Clamp the inner ring of a crossed roller bearing, 40 mm in bore, against the head of a robot joint's aluminium output flange. The flange ends in an M39 × 0.75 thread behind the bearing. The bearing's outer ring, which stands still, begins at 52.4 mm diameter. A thin gear cup turns with the flange and flexes 4 mm behind the bearing's rear face, so the two must not touch. Tilting of the joint pushes on the inner ring with up to 1.9 kN along the axis. The part is tightened once, by hand, from behind, before the cup goes on. The yearly need is 2,000.

Only 4 mm of length is free, too little for a standard nut with a lock washer. A plain ring, 3.2 mm thick, leaves 0.8 mm to the gear cup. Nothing in its shape keeps it from working loose, and little more than one turn back would bring it against the cup, so it goes on with medium-strength thread locker. Both threads are cleaned of oil first. The locker is put in the nut's thread, not on the flange's, so that the excess comes out behind, away from the rollers, and can be wiped off before the cup goes on.

It is turned and screw-cut from C45 steel, then blackened. Taking half the thread's length as bearing metal, the shear area is π × 39 × 3.2 / 2 = 196 mm², and 1.9 kN gives about 10 MPa.

The outside is 47 mm. This covers a 3.5 mm wide ring of the bearing's inner face and stays 2.7 mm inside the outer ring.

Four 2 mm holes on a 43 mm circle take a pin spanner from behind. They are 2.2 mm deep and stop 1 mm before the clamping face, which stays unbroken. Edges have 0.2 mm chamfers.

The part in build123d (millimetres):

```python
"""Ring nut 40. Clamps the crossed roller's inner ring against the output flange's head.

z = 0 is the flange's output face; the bearing's rear face, where the nut clamps, is at z = -17, and behind is -z.
It goes on with thread locker, on clean threads: nothing else keeps it from backing into the gear cup, 0.8 behind it.
"""

from dataclasses import dataclass
from build123d import *

ROLLER_TOP = 7
ROLLER_W = 10
NUT_T = 3.2
NUT_HOLE = 2
ROLLER_END = ROLLER_TOP + ROLLER_W


@dataclass(frozen=True)
class Hub:
    """An output flange and its crossed roller bearing."""
    bore: float
    outside: float
    head: float
    seal: float
    pilot: float
    pcd: float
    screws: int
    screw: int
    dowel_pcd: float

    @property
    def thread(self):
        return self.bore - 1


HUB_40 = Hub(bore=40, outside=65, head=50, seal=58, pilot=22, pcd=32, screws=10, screw=5, dowel_pcd=42)  # its screws hold 140 N m by friction
DOWN = (Align.CENTER, Align.CENTER, Align.MAX)


def spaced(count, half_step=False):
    return [360 * (k + half_step / 2) / count for k in range(count)]


def circle(pcd, angles, z=0, at=Location()):
    return [at * Rot(0, 0, a) * Pos(pcd / 2, 0, z) for a in angles]


def section(points, plane=Plane.XZ):
    """A closed outline; a third number rounds that corner."""
    with BuildSketch(plane) as sketch:
        with BuildLine():
            Polyline(*[p[:2] for p in points], close=True)
        make_face()
        for p in points:
            if len(p) > 2:
                fillet(sketch.vertices().sort_by_distance((p[0], p[1], 0))[0], p[2])
    return sketch.sketch


def turned(points):
    """The half section (diameter, z) of a round piece; a third number chamfers that corner."""
    corners = [Vector(p[0] / 2, p[1]) for p in points]
    outline = []
    for k, (p, here) in enumerate(zip(points, corners)):
        beside = (corners[k - 1], corners[(k + 1) % len(corners)])
        outline += [here + (v - here).normalized() * p[2] for v in beside] if len(p) > 2 else [here]
    return section([(v.X, v.Y) for v in outline])


def ring(bore, d, z0, z1, edge=None):
    cut = (edge,) if edge else ()
    return turned([(bore, z0, *cut * bool(bore)), (d, z0, *cut), (d, z1, *cut), (bore, z1, *cut * bool(bore))])


def bore(places, d, depth):
    """Holes that go down each place's z."""
    with Locations(*places):
        Cylinder(d / 2, depth, align=DOWN, mode=Mode.SUBTRACT)


hub = HUB_40

with BuildPart() as nut:
    revolve(ring(hub.thread, hub.bore + 7, -ROLLER_END - NUT_T, -ROLLER_END, 0.2))
    bore(circle(hub.bore + 3, spaced(4), -ROLLER_END - 1), NUT_HOLE, NUT_T)  # for a pin spanner

result = nut.part
```
